- Closes the drive end of a screw compressor's housing and holds the shaft seal.
- Datum: the driven shaft's axis on the cover's joint face; x outward, second shaft at y −63.
- Joint: a gasket 0.5 thick, which the screws squeeze to 0.4.
- Bearing seats in the housing: 52 and 47 in bore. The outer rings end 4.5 and 5.5 inside the joint, or 4.4 and 5.4 once the gasket is squeezed, and must not creep out.
- Seal: 30 × 42 × 7, on a 30 mm sleeve that ends at x 25.5. A dust ring on the sleeve runs against the cover's outer face at x 20.5.
- Oil holes of 5 in the housing, at y 49 and y −106, must be linked through both bearing rooms.
- Six M6 screws at (y, z): (37, ±29), (−20, ±43), (−98, ±22).
- Inside: oil at 100 °C; up to 10 bar for moments at a stop.
- A guard's opening leaves a radius of 61 round the driven shaft.
- 400 a year.

The seal has to run true to the shaft, so the cover centres itself in the shaft's own bearing seat. That spigot has 0.05 mm of play and is cut in the same set-up as the seal's bore. The second spigot has 0.4, so two fits do not fight over the 63 mm spacing. Both keep the outer rings in place, and are 4.3 and 5.3 long, so that they end 0.1 short of them once the screws have squeezed the gasket from 0.5 to 0.4. At 4.4 and 5.4 they would have that play only on the loose gasket. Squeezing it would leave nothing, and a spigot that is a little long would hold the cover off its gasket and let oil out.

The seal is pressed in from inside against a 3 mm shoulder, so pressure seats it instead of pushing it out. At 10 bar the two openings load the cover with about 4 kN, or some 0.7 kN a screw on average.

Recesses 8 deep form the bearing rooms, and one 5 mm groove links them to the oil holes.

Grey iron, sand cast, gives nose, plate and spigots in one piece. The plate is 14 thick, spot-faced to 12 under the screws.

The part in OpenSCAD (millimetres):

```openscad
// Seal cover. The seal is pressed in from the inside, so that the pressure holds it on its shoulder; the dust ring runs on the nose.

$fn = 96;
eps = 0.01;

CLEAR_6 = 6.6;
LEAD_IN = 0.8;  // chamfer at the mouth of the seal's seat
DRAFT = tan(1.2);  // sand castings: slope from the parting, machining allowance, fillets
STOCK = 3;
CAST_R = 3;
CENTRES = 63;
MALE_LOBES = 4;
FEMALE_LOBES = 5;
MALE_PITCH_R = CENTRES * MALE_LOBES / (MALE_LOBES + FEMALE_LOBES);
FEMALE_PITCH_R = CENTRES - MALE_PITCH_R;
ADDENDUM = 14.5;
DEDENDUM = 1.5;
MALE_BEARING = [25, 52, 15];  // NU205
FEMALE_BEARING = [20, 47, 14];  // NU204
ROTOR_LINES = [[0, 2 * (MALE_PITCH_R + ADDENDUM), MALE_BEARING],
               [-CENTRES, 2 * (FEMALE_PITCH_R + DEDENDUM), FEMALE_BEARING]];  // place, rotor diameter, bearing
RACE = 8;
RING_PLAY = 0.1;  // to the outer rings, once the gasket is squeezed
SPIGOT_PLAY = [0.05, 0.4];  // in the male seat, which centres it, and in the female one
INLET_SEAT = 135;
HOUSING_L = 154;
GASKET_T = 0.5;
GASKET_SHUT = 0.4;  // as the screws squeeze it
SLEEVE_D = 30;
COVER_T = 12;
COVER_BACK = 14;
COVER_RECESS = 8;
SEAL_D = 42;
SEAL_END = 172;
SEAL_STOP = 3;
COVER_R = 56;
COVER_EDGE_R = 2;
NOSE_R = [30, 29];  // at the plate and at the end of the casting
GALLERY_R = 49;
TWIN_STEP = (ROTOR_LINES[0][1] - ROTOR_LINES[1][1]) / 2;  // each radius is this much less about the female axis
GALLERIES = [[GALLERY_R, 0], [TWIN_STEP - GALLERY_R - CENTRES, 0]];  // to the bearings, and back from them
GALLERY_D = 5;
OIL_GROOVE = 2;

// Places (y, z) on the air end's outline of this radius.
function around(r, male_angles, female_angles) = concat(
    [for (a = male_angles) r * [cos(a), sin(a)]],
    [for (a = female_angles) [-CENTRES, 0] + (r - TWIN_STEP) * [cos(a), sin(a)]]);

COVER_SCREWS = around(47, [-115, -38, 38, 115], [148, 212]);

SEAL_FLOOR = SEAL_END - HOUSING_L - GASKET_T;
SEAL_NOSE = SEAL_FLOOR + SEAL_STOP;
SEAL_SPIGOTS = [for (line = ROTOR_LINES) HOUSING_L + GASKET_SHUT - INLET_SEAT - line[2][2] - RING_PLAY];
SEAL_RECESSES = [for (line = ROTOR_LINES) line[2][1] - RACE];

function arc(centre, r, start, end, steps = 16) =
    [for (i = [0:steps]) let (a = start + (end - start) * i / steps) centre + r * [cos(a), sin(a)]];

// One end of the plate, with its draft and its rounded back edge.
module plate_round(r) {
    edge_y = COVER_BACK - COVER_EDGE_R;
    edge_x = r + DRAFT * COVER_EDGE_R - COVER_EDGE_R / cos(atan(DRAFT));
    rotate_extrude($fn = 192)
        polygon(concat(
            [[0, 0], [r + DRAFT * COVER_BACK, 0]],
            arc([edge_x, edge_y], COVER_EDGE_R, atan(DRAFT), 90),
            [[0, COVER_BACK]]));
}

// A plate round both rotors.
module plate() {
    hull() {
        plate_round(COVER_R);
        translate([-CENTRES, 0, 0]) plate_round(COVER_R - TWIN_STEP);
    }
}

// The nose round the shaft, with a casting's radius at its root.
module nose() {
    slope = (NOSE_R[0] - NOSE_R[1]) / (SEAL_NOSE + STOCK - COVER_BACK);
    lean = atan(slope);
    root_x = NOSE_R[0] - slope * CAST_R + CAST_R / cos(lean);
    rotate_extrude($fn = 192)
        polygon(concat(
            [[0, COVER_BACK - 1], [root_x, COVER_BACK - 1]],
            arc([root_x, COVER_BACK + CAST_R], CAST_R, 270, 180 + lean),
            [[NOSE_R[0] - slope * (SEAL_NOSE - COVER_BACK), SEAL_NOSE], [0, SEAL_NOSE]]));
}

// Spigots that keep the outer rings in place.
module spigots() {
    for (i = [0, 1])
        translate([ROTOR_LINES[i][0], 0, -SEAL_SPIGOTS[i]])
            cylinder(d = ROTOR_LINES[i][2][1] - SPIGOT_PLAY[i], h = SEAL_SPIGOTS[i] + 1);
}

// Recesses, and a groove that leads the oil through both rooms.
module oil_rooms() {
    top = max(SEAL_SPIGOTS) + 1;
    for (i = [0, 1])
        translate([ROTOR_LINES[i][0], 0, -top])
            cylinder(d = SEAL_RECESSES[i], h = top + COVER_RECESS);
    hull()
        for (p = GALLERIES)
            translate([p[0], p[1], -top])
                cylinder(d = GALLERY_D, h = top + OIL_GROOVE);
}

module cover_holes() {
    for (p = COVER_SCREWS)
        translate(p) {
            // cover screws
            translate([0, 0, -1]) cylinder(d = CLEAR_6, h = COVER_BACK + 2);
            // spot faces
            translate([0, 0, COVER_T]) cylinder(d = 12, h = COVER_BACK - COVER_T + 1);
        }
}

// The seat of the seal, with its lead-in, and the passage of the sleeve.
module seal_seat() {
    rotate_extrude()
        polygon([
            [0, COVER_RECESS - eps],
            [SEAL_D / 2 + LEAD_IN + eps, COVER_RECESS - eps],
            [SEAL_D / 2, COVER_RECESS + LEAD_IN],
            [SEAL_D / 2, SEAL_FLOOR],
            [SLEEVE_D / 2 + 2, SEAL_FLOOR],
            [SLEEVE_D / 2 + 2, SEAL_NOSE + 1],
            [0, SEAL_NOSE + 1]]);
}

// The rotor axes lie along x.
rotate([90, 0, 90])
    difference() {
        union() {
            plate();
            nose();
            spigots();
        }
        oil_rooms();
        cover_holes();
        seal_seat();
    }
```
